Each wheel of a skid-steered field robot hangs between two legs; this is the outboard one, 600 a year, outdoors. From the axle's centre in the wheel's mid-plane (x to the right seen from outside, y outboard, z up, mm) its inner face lies at y 89, against a 38.1 square rail with its top at z 380; a steel top plate, x ±134, ends on that rail at y 72, the M16 axle (flats 14 apart) enters from below, its washer's 10 wide tab at z 22, and the leg holds an M8 bolt at (-50, 19) with 2.6 kN, braces by M6 at (±103, 246) and (±103, 319), units by M4 at (±83, 159 ±44) and (±100, 340), leads at (29, 26) and (0, 296), and a cover reaching y 132, screwed from the sides at y 117, at (±104, 83) and (±136, 295). Each turn pushes the tyre sideways with 670 N, either way, 216 below the axle.

The side force governs. Its lever below the axle pushes one leg up and pulls the other down. The force itself bends this leg most at the upper braces, next to the rail, as the lower ones only tie the two legs together: 670 × 0.319 = 214 N m. A flat 4 mm plate, about 280 wide there, would see some 290 MPa, reversed at every turn. I fold both sides outward by 39 mm, which brings it to about 50 MPa, and the folds take the cover's countersunk screws. S355 sheet, laser-cut and folded, needs no tooling.

The sides follow the cover's screws and so slant by 8.7 degrees. They end 12 mm under the rail's top and run out into the head with a 5.5 mm radius, so that the stress has no sharp corner to start a crack. The head folds the other way, 17 mm over the rail, and meets the top plate's edge for the weld.

The axle's slot is 14.5 wide, so the flats can't turn in it. The tab gets a round 11.5 mm hole, since the leg flexes there too. Both openings for leads have round corners.

CAD program (CadQuery, mm):

```python
"""Outer leg. The origin lies on the ground, 216 under the axle's centre, and -y is outboard."""

import math
import cadquery as cq

TYRE_D = 432
AXLE_Z = TYRE_D / 2
BAR = 38.1
RAIL_Z = 558
RAIL_TOP = RAIL_Z + BAR
CLEAR = {3: 3.4, 3.5: 4, 4: 4.5, 5: 5.5, 6: 6.6, 8: 9}
SUNK_HEAD = 2.24  # ISO 10642 head, in diameters
PLATE, PLATE_R = 4, 4  # the leg's sheet, which takes the side force of skidding, and the inside radius of its bends
FORK = 178
LEG_Y = FORK / 2 + PLATE
LEG_FOOT_Z, LEG_TAPER = 195, 8.7
OUTER_FOOT = 88
FLANGE_DROP, RUN_OUT_R = 10, 5.5  # the outer leg's folded sides end under the cover's top, and run out round into its head
HEAD_HALF = 134
TOP_HALF_W = 72
COVER_Y = 132
COVER_BROW_Z = 576
COVER_TOP_Z = 594
COVER_SCREWS, COVER_SCREW_Y = (105, 320), 117  # along the leg's edge, from its foot
AXLE_SLOT = 14.5
WASHER_T = 2
TAB_Y = 19
TAB_R = 1.6
TAB_HOLE = 11.5
ARM_BOLT = (-50, 19)
ARM_BOLT_HOLE = 8.4
LEAD_HOLE, LEAD_OPENING = (29, 26), (24, 24, 9)
WINDOW_Z, WINDOW = 512, (116, 30, 12)  # for the harness, behind the cover
SIDE_SCREW_X, SHELF_SCREW_Z, CLAMP_SCREW_Z = 103, 462, 535
CLAMP_SLOT = 9
AXLE_THREAD = 16
CASE_Z = 375
CASE_SCREW = (83, 44)
RESISTOR_SCREW_X = 100
RESISTOR_Z = 556


def sin(a):
    return math.sin(math.radians(a))


def cos(a):
    return math.cos(math.radians(a))


def corners(x, y):
    return [(i * x, j * y) for i in (-1, 1) for j in (-1, 1)]


def rounded(w, h, r):
    """A sketch of a rectangle with round corners."""
    return cq.Sketch().rect(w, h).vertices().fillet(r)


def flange(edge, length, t, r, reach):
    """A flange folded up by a right angle. The plane edge lies on the sheet's inside, x out of the sheet's edge, y off the sheet and z along the bend."""
    out = r + t
    return (
        cq.Workplane(edge)
        .threePointArc((r * sin(45), r - r * cos(45)), (r, r))
        .lineTo(r, r + reach)
        .lineTo(out, r + reach)
        .lineTo(out, r)
        .threePointArc((out * sin(45), r - out * cos(45)), (0, -t))
        .close()
        .extrude(length)
    )


SIDE_SCREWS = [(side * SIDE_SCREW_X, z) for z in (SHELF_SCREW_Z, CLAMP_SCREW_Z) for side in (-1, 1)]
CASE_TAPS = [(x, CASE_Z + z) for x, z in corners(*CASE_SCREW)]
RESISTOR_TAPS = [(-RESISTOR_SCREW_X, RESISTOR_Z), (RESISTOR_SCREW_X, RESISTOR_Z)]


def leg_edge(inset, along, y):
    """A point on the outer leg's slanted side at +x: inset from its outside, along it from the foot."""
    return cq.Vector(
        OUTER_FOOT - inset * cos(LEG_TAPER) + along * sin(LEG_TAPER),
        y,
        LEG_FOOT_Z + inset * sin(LEG_TAPER) + along * cos(LEG_TAPER),
    )


EDGE_UP = cq.Vector(sin(LEG_TAPER), 0, cos(LEG_TAPER))
EDGE_NORMAL = cq.Vector(cos(LEG_TAPER), 0, -sin(LEG_TAPER))

inset, depth = PLATE_R + PLATE, COVER_Y - LEG_Y - PLATE_R
brow, top = [(z - LEG_FOOT_Z) / cos(LEG_TAPER) for z in (COVER_BROW_Z, COVER_TOP_Z - FLANGE_DROP)]
low, high = leg_edge(inset, 0, 0), leg_edge(inset, top, 0)
face = cq.Plane(origin=(0, -FORK / 2, 0), xDir=(1, 0, 0), normal=(0, -1, 0))

# One half of the plate
plate = (
    cq.Workplane(face)
    .moveTo(0, low.z)
    .lineTo(low.x, low.z)
    .lineTo(high.x, high.z)
    .lineTo(HEAD_HALF + RUN_OUT_R, high.z)
    .tangentArcPoint((HEAD_HALF, high.z + RUN_OUT_R), relative=False)
    .lineTo(HEAD_HALF, RAIL_TOP - PLATE_R)
    .lineTo(0, RAIL_TOP - PLATE_R)
    .close()
    .extrude(PLATE)
)

# Its slanted side, with countersunk holes for the cover's ISO 10642 screws
side_edge = cq.Plane(origin=leg_edge(inset, top, -LEG_Y), xDir=EDGE_NORMAL, normal=EDGE_UP * -1)
screw_line = cq.Plane(origin=leg_edge(0, 0, -COVER_SCREW_Y), xDir=EDGE_UP, normal=EDGE_NORMAL)
side = (
    flange(side_edge, top, PLATE, PLATE_R, depth)
    .faces("<Y").edges("<Z").fillet(8)
    .faces("<Y").edges(">Z").chamfer(top - brow)
    .copyWorkplane(cq.Workplane(screw_line))
    .pushPoints([(along, 0) for along in COVER_SCREWS])
    .cskHole(CLEAR[4], SUNK_HEAD * 4, 90, depth=PLATE)
)

# The flange that lies on the rail
head_edge = cq.Plane(origin=(HEAD_HALF, -FORK / 2, RAIL_TOP - PLATE_R), xDir=(0, 0, 1), normal=(-1, 0, 0))
head = flange(head_edge, 2 * HEAD_HALF, PLATE, PLATE_R, FORK / 2 - PLATE_R - TOP_HALF_W)

leg = plate.union(side).mirror("YZ", union=True).union(head)

# The axle's slot, open downward
slot_r = AXLE_THREAD / 2 + 0.05
slot_shoulder = AXLE_Z + math.sqrt(slot_r**2 - (AXLE_SLOT / 2) ** 2)
leg = leg.cut(
    cq.Workplane(face)
    .moveTo(-AXLE_SLOT / 2, AXLE_Z - 60)
    .lineTo(-AXLE_SLOT / 2, slot_shoulder)
    .threePointArc((0, AXLE_Z + slot_r), (AXLE_SLOT / 2, slot_shoulder))
    .lineTo(AXLE_SLOT / 2, AXLE_Z - 60)
    .close()
    .extrude(PLATE)
)

# A hole for its washer's tab; holes for the lower braces; slots in which the upper braces rise to the rail
leg = leg.cut(
    cq.Workplane(face)
    .pushPoints([(0, AXLE_Z + TAB_Y + TAB_R + WASHER_T / 2)])
    .circle(TAB_HOLE / 2)
    .pushPoints(SIDE_SCREWS[:2])
    .circle(CLEAR[6] / 2)
    .pushPoints(SIDE_SCREWS[2:])
    .slot2D(CLAMP_SLOT, CLEAR[6], 90)
    .extrude(PLATE)
)

leg = leg.cut(
    cq.Workplane(face)
    .pushPoints([(ARM_BOLT[0], AXLE_Z + ARM_BOLT[1])])
    .circle(ARM_BOLT_HOLE / 2)
    .pushPoints(CASE_TAPS + RESISTOR_TAPS)
    .circle(4 / 2)
    .extrude(PLATE)
)

leg = leg.cut(
    cq.Workplane(face)
    .center(LEAD_HOLE[0], AXLE_Z + LEAD_HOLE[1])
    .placeSketch(rounded(*LEAD_OPENING))
    .extrude(PLATE)
)
leg = leg.cut(cq.Workplane(face).center(0, WINDOW_Z).placeSketch(rounded(*WINDOW)).extrude(PLATE))

result = leg
```
